If the pin in a water valve's disc breaks, pressure pushes the stem upwards with 0.5 kN, and this part must pass that push from the stem's collar to a circlip. The collar is 19.8 mm across with 0.2 mm rounded edges, and the 18 mm stem head above it passes through the part and turns freely. The part lies on the floor of a 30 mm pocket; the circlip's groove starts 1.7 mm above that floor, and the circlip reaches inwards to about 13 mm from the axis, and to 11 mm at its lugs. The place is damp, and 10,000 are needed yearly.

The circlip's inner edge is some 3 mm outside the collar, and even its lugs stop 1 mm short, so a flat ring has to bridge the two. An 18.2 mm hole clears the turning head and still overlaps the collar by 0.8 mm a side. The outside is 29.5 mm, which drops into the 30 mm pocket and reaches under the circlip.

The thickness is 1.5 mm, leaving 0.2 mm below the groove so that the circlip always snaps in. Under 0.5 kN with a lever of about 4 mm, the ring twists with 500 × 4 / 2π = 320 Nmm. On a section of 5.65 × 1.5 mm that is about 150 MPa, and up to 200 MPa at the hole's edge, just below the yield of 304 stainless.

304 also stands the damp without a coating. Flat, with one round hole, the washer is pierced and blanked from strip in one stroke, and tumbling takes off the burr.

The model, in OpenSCAD:

```openscad
// Washer.

$fn = 96;

washer_d = 29.5;
washer_hole_d = 18.2;
washer_t = 1.5;
eps = 0.01;

module washer() {
    difference() {
        cylinder(d = washer_d, h = washer_t);
        translate([0, 0, -eps])
            cylinder(d = washer_hole_d, h = washer_t + 2 * eps);
    }
}

washer();
```
